Every link of a robot's rubberless plastic track needs a grip that bites through 25 mm of mud into firm ground, and sometimes runs over stone.

It sits in the middle of the link's ground face, square to it. There the link has a round socket 8.0 mm in diameter and 24 deep, in a boss 14 mm across, moulded in glass-filled nylon. A 3 mm hole runs on from the socket's bottom to the link's other side.

The track can pull with 600 N. Count on at least two grips sharing it, so 300 N sideways at the tip. Standing on stone, one grip may carry 630 N straight down. Worn ones are replaced in the field with a hammer and punch. Yearly need: 3,200.

Stone wears the tip while the root must bend and not snap, so the two ends want different steel. C45 gives both: turned from bar, then hardened by induction at the point only, to about 52 HRC. The shank stays tough.

The body stands 33 mm out of the link, 8 more than the mud is deep. It swells in an arc from a 1.4 mm flat tip to 12 mm at the foot. The 12 mm shoulder rests on the link's boss and takes the 630 N, so the spike is not driven deeper.

The shank is 8.08 mm in the 8.0 socket, knurled to hold, and 23 long so that it stops short of the bottom. A 2 mm taper leads it in.

At the shoulder, 300 N × 33 mm = 9.9 Nm on 8.08 mm gives 191 MPa. C45 yields at about 340.

The shank's flat end faces the 3 mm hole, where a punch drives it out.

The model, in CadQuery:

```python
"""Spike."""

import cadquery as cq

SPIKE_D, SPIKE_L, SPIKE_TIP = 12, 33, 1.4
SHANK_D = 8.08
SHANK_L = 23
SHANK_LEAD = 2
SPIKE_ARC = [(SPIKE_TIP / 2, SPIKE_L), (0.37 * SPIKE_D, SPIKE_L / 2), (SPIKE_D / 2, 0)]
SHANK_LINE = [(SHANK_D / 2 - 0.5, -SHANK_L), (SHANK_D / 2, SHANK_LEAD - SHANK_L), (SHANK_D / 2, 0), (SPIKE_D / 2, 0)]

result = (
    cq.Workplane("XZ")
    .polyline([SPIKE_ARC[0], (0, SPIKE_L), (0, -SHANK_L), *SHANK_LINE])
    .threePointArc(SPIKE_ARC[1], SPIKE_ARC[0])
    .close()
    .revolve(360, (0, 0, 0), (0, 1, 0))
)
```
